- Carries the fixed post of a door stay, low down behind a cabinet door.
- It sits on a steel rail: a channel open upward, 50 deep from front to back, with flanges 2.5 thick. Datum: the flanges' upper edges and the rail's front face.
- The post is a shoulder screw, 25 mm behind the front face: M5 thread 6 long, shoulder 8 in diameter and 3.6 long, then a wider head.
- The stay is a flat link, 2.5 thick, that slides round the shoulder. Its underside runs 5.8 mm above the datum.
- Load: 730 N, level, at the link, when someone pushes the fully open door.
- Indoors; 400 a year.

The link fixes the height. Its underside is at 5.8 mm and its top at 8.3, while the screw's head sits 3.6 mm above this part. A thickness of 5 mm puts the head at 8.6, so the link has 0.8 mm below it and 0.3 mm above.

The same 5 mm gives the M5 thread six turns, tapped straight through.

A piece 50 long bridges the channel from flange to flange, and 30 wide leaves room for a weld along each edge. The link pulls 4.6 mm above the pad's middle plane. If all of that bends the pad at its hole, the stress is 730 × 4.6 / 104 = 32 MPa, which is low for S235.

It is sawn from 30 x 5 flat bar, drilled and tapped. There is nothing to fold or mill. It is welded to the rail and coated with the frame.

The part in CadQuery (millimetres):

```python
"""Stay pad. Across the flanges of the lower front rail. The origin is on the post's axis, 25 behind the rail's front face and level with the flanges' upper edges."""

import cadquery as cq

POST_D = 50
STAY_PAD_W, STAY_PAD_T = 30, 5  # width along the rail, and thickness

result = (
    cq.Workplane("XY")
    .rect(STAY_PAD_W, POST_D)
    .circle(5 / 2)  # tapped
    .extrude(STAY_PAD_T)
)
```
